- One rod for three places in a slide-out reel magazine: two carry the rolling reels, the third is the bar by which a hand pulls or lifts it. 3,600 a year.
- The magazine's end plates stand 347 mm apart, inner face to inner face.
- Each is 8 mm thick, with a 4.5 mm hole for a countersunk M4 × 16 screw on the rod's axis. The hole is sunk to 8.96 mm across on both faces, so that one plate serves at either end.
- Reels: 26, 178 mm across, up to 0.2 kg each, on two rods 100 mm apart.
- Thin dividers clip over the reel rods; their cutouts follow the rod.
- Worst load: the full magazine lifted by the middle of one rod, 70 N.
- Handled with bare hands.

The seat under the rod's ends sets its size. Of the loads, lifting governs, not the reels. 70 N at the middle of 347 mm gives 6,070 Nmm. A 12 mm aluminium rod takes that at 36 MPa and bends about 0.9 mm. A 6 mm rod would reach 286 MPa and stay bent, and would leave only 1 mm round an M4 thread.

As a reel rod it has an easy life. The reels press on each rod with about 30 N spread along it, which gives some 8 MPa.

So one size does all three jobs, and one stop setting on the saw makes every rod. It is round stock, cut to 347 mm and tapped M4 at both ends. The threads are 10 mm deep; the screws need 8 mm. Round stock also lets the reels roll and is kind to the hand. Anodising keeps bare aluminium off the fingers.

The rod is thicker than lifting asks, because its ends must stand on the plates. A 9.5 mm rod would take the lift at 72 MPa, but the countersink in each plate's inner face would leave a ring only 0.28 mm wide under it, and deburring the saw cut can take that away; the screw then draws the rod into the countersink. Under 12 mm the ring is 1.5 mm wide, and still 1.2 mm when deburring takes 0.3 mm off the edge. So the plates stay sunk on both faces, and one plate serves at either end. The dividers' cutouts follow the rod to 12.05 mm, and the reels ride 1.5 mm higher, where they still have 4 mm of room.

CAD program (CadQuery, mm):

```python
"""Magazine rod."""

import cadquery as cq

PITCH = {2: 0.4, 2.5: 0.45, 3: 0.5, 4: 0.7, 5: 0.8}
ROD = 12  # stands on a ring 1.5 wide round the end plates' 8.96 countersinks
BAY_Y = (74, 438)
BAY_L = BAY_Y[1] - BAY_Y[0]
MAGAZINE_T = 8
MAGAZINE_L = BAY_L - 1


def tapped(body, face, d, depth):
    """Blind threads, drilled three pitches deeper."""
    return (
        body.faces(face)
        .workplane(origin=(0, 0, 0))
        .cboreHole(round(d - PITCH[d], 2), d, depth, depth + 3 * PITCH[d])
    )


rod = cq.Workplane("XY").circle(ROD / 2).extrude(MAGAZINE_L / 2 - MAGAZINE_T, both=True)
for end in (">Z", "<Z"):
    rod = tapped(rod, end, 4, 10)

result = rod
```
